We need something that pulls two wall-mounted plastic boxes together from the front and stays put. Measure from the wall, and sideways from the joint plane.

Each box has a lip along the joint. Its rear face is a ramp, 5.0 mm from the joint plane at 128 mm off the wall and sloping away at 1° to 7.0 mm at 12 mm off the wall, where it ends in a ledge. Slits 4.5 mm wide, open to the front, run beside both lips. Behind each lip there is room up to 9.5 mm from the joint plane and 6.4 mm along the lip. Past the lip's edge, behind the slit, this room is only about 3 mm wide, and its corners are rounded to about 2 mm.

Foam in the joint pushes back with about 50 N per connector. The piece must lock by itself, tolerate small size errors, and be removable with a screwdriver once unlocked from behind. Insulating, 960 °C glow wire; 12,000 a year.

Two opposed ramps suggest a tapered channel. Driven in wide end first, its jaws slide behind both lips and close the joint. It is injection moulded in glass-filled, flame-retardant polyamide, stiff enough for the jaws and tough enough for a snap.

The wedge is 88 mm long and matches the 1° ramps. Its back is 2.6 mm thick and passes through the slits; the jaws reach 4.3 mm, hooking 4 mm behind each lip. A shallow taper lets it go deeper if the parts run slack.

Each jaw runs on as a spring leg 1.4 mm thick, with a 0.8 mm barb that snaps behind the ramp's ledge with 0.3 mm to spare. Over a free length of about 14 mm the strain is 1.5 x 1.4 x 0.8 / 14² = 0.9%, which this polyamide stands.

Two notches in each jaw, near the head, take the screwdriver. The open channel needs no slides in the mould.

The model, in CadQuery:

```python
"""Connector. A channel-section wedge: driven down the ramps from the front, it draws two flanges together and snaps home.

X counts from the joint plane. Z points away from the wall and starts at the wide end of the back, 27 mm off the wall when home.
"""

from math import radians, tan
import cadquery as cq

DRAFT = 0.5
SMALL_DRAFT = 1.5  # on short walls
BASE_H = 128
RAMP_IN, RAMP_ANGLE, RAMP_END = 5, 1, 12
WEDGE_Z, WEDGE_L = 27, 88
WEDGE_W, WEDGE_BACK, WEDGE_HOOK, WEDGE_PLAY, WEDGE_GRIP = 18.6, 2.6, 4.3, 0.3, 0.04
LEG_T, BARB, BARB_LAND, BARB_LEAD, BARB_PLAY = 1.4, 0.8, 1, 3, 0.3  # a leg is strained by 0.9% as its barb passes
PRY_W, PRY_DEEP, PRY_PITCH = 4, 2.5, 8


def lean(height, angle=DRAFT):
    return height * tan(radians(angle))


def drafted(outline, amount):
    """Extrudes an XZ outline towards +Y with draft: it narrows away from its plane, and its corners stay sharp.

    The outline's (x, z) points run counterclockwise, with x to the right and z up.
    """
    near = [cq.Vector(x, 0, z) for x, z in outline]
    far = []
    for before, point, after in zip(near[-1:] + near[:-1], near, near[1:] + near[:1]):
        u, v = (point - before).normalized(), (after - point).normalized()
        inward = cq.Vector(0, -1, 0).cross(u + v) * (lean(amount) / (1 + u.dot(v)))
        far.append(point + inward + cq.Vector(0, amount, 0))
    sides = [[near[i - 1], near[i], far[i], far[i - 1]] for i in range(len(near))]
    faces = [cq.Face.makeFromWires(cq.Wire.makePolygon(loop, close=True)) for loop in [near, far] + sides]
    return cq.Workplane(obj=cq.Solid.makeSolid(cq.Shell.makeShell(faces)))


mouth = RAMP_IN + lean(BASE_H - WEDGE_Z, RAMP_ANGLE) - WEDGE_GRIP
ledge, catch = RAMP_IN + lean(BASE_H - RAMP_END, RAMP_ANGLE), RAMP_END - BARB_PLAY - WEDGE_Z
tip = catch - BARB_LAND - BARB_LEAD
narrowing = lean(WEDGE_L, RAMP_ANGLE)
head = WEDGE_W / 2 - narrowing

wedge = (
    cq.Workplane("XZ")
    .polyline([(-WEDGE_W / 2, 0), (WEDGE_W / 2, 0), (head, WEDGE_L), (-head, WEDGE_L)])
    .close()
    .extrude(WEDGE_BACK, taper=DRAFT)
    .faces("<Y")
    .edges("<X or >X")
    .fillet(WEDGE_BACK - WEDGE_PLAY)
)

# Each jaw runs on as a spring leg, whose barb catches behind the ramp's end and is pressed aside from the back
jaw = drafted(
    [
        (mouth, 0),
        (ledge, catch),
        (ledge - BARB, catch),
        (ledge - BARB, tip + BARB_LEAD),
        (ledge + WEDGE_PLAY, tip),
        (ledge + LEG_T, tip),
        (mouth + LEG_T, -LEG_T),
        (WEDGE_W / 2, 0),
        (head, WEDGE_L),
        (mouth - narrowing, WEDGE_L),
    ],
    WEDGE_HOOK,
)
wedge = wedge.union(jaw).union(jaw.mirror("YZ"))

# Notches near the head, by which a screwdriver levers it out
notches = (
    cq.Workplane("XZ", origin=(0, WEDGE_HOOK, WEDGE_L - PRY_PITCH - PRY_W / 2))
    .rarray(1, PRY_PITCH, 1, 2)
    .rect(WEDGE_W, PRY_W)
    .extrude(PRY_DEEP, taper=SMALL_DRAFT)
)

result = wedge.cut(notches)
```
